- Laminated core for the rotor of a 7.5 kW, two-pole induction motor at 2,860 rpm and 27 N m.
- Datum: its front face and the axis; 180 mm long, to match the stator.
- Stator: bore 86 mm, 24 slots. Leave 0.3 to 0.5 mm of air all round. The pole flux is 0.011 Wb.
- Shaft: 38.07 mm, magnetic steel, shrunk in.
- Conductors: an aluminium alloy at 40% of copper's conductivity is poured into the core by gravity. It needs at least 1,400 mm² in all, joined at both ends by rings between radii 23.5 and 42.
- Molten metal must not run out at the sides.
- Torque should be smooth as the bars pass the stator's slots.
- Demand is 5,000 a year.

The disc left over from the stator's sheets is the right size, so I stamp the core from the same 0.5 mm electrical steel and interlock it.

The poor conductor asks for big bars: 18 slots of 82 mm² give 1,476 mm². They are deep, from radius 26 to 41.6, and taper inward so that the teeth keep about 6 mm. That leaves only 7 mm of sheet round the bore. Alone it would need over 4 T, but together with the magnetic shaft the field crosses 52 mm of iron at 0.011 / (0.052 × 0.18) = 1.2 T.

The slots are closed by a bridge of 0.95 mm, which holds the molten metal. The stack is twisted by 15°, one stator slot, so no bar meets a stator slot all at once.

Outside it is ground to 85.1 mm, for 0.45 mm of air. The 38 mm bore gives a 0.07 shrink fit.

The part in CadQuery (millimetres):

```python
"""Rotor core."""

import cadquery as cq

STACK_L = 180
STATOR_BORE_R = 43
AIR_GAP = 0.45
BARS = 18
BAR_ROOT_R = 26
SKEW = 15
ROTOR_BORE = 38

slot = [(BAR_ROOT_R, -1.45), (39, -3.75), (41.6, -1.75), (41.6, 1.75), (39, 3.75), (BAR_ROOT_R, 1.45)]
bar = (
    cq.Workplane("XY")
    .polyline(slot).close()
    .transformed(rotate=(0, 0, SKEW / 2), offset=(0, 0, STACK_L / 2))
    .polyline(slot).close()
    .transformed(rotate=(0, 0, SKEW / 2), offset=(0, 0, STACK_L / 2))
    .polyline(slot).close()
    .loft()
)

core = (
    cq.Workplane("XY")
    .circle(STATOR_BORE_R - AIR_GAP)
    .circle(ROTOR_BORE / 2)
    .extrude(STACK_L)
)
for k in range(BARS):
    core = core.cut(bar.rotate((0, 0, 0), (0, 0, 1), 360 * k / BARS))

result = core
```
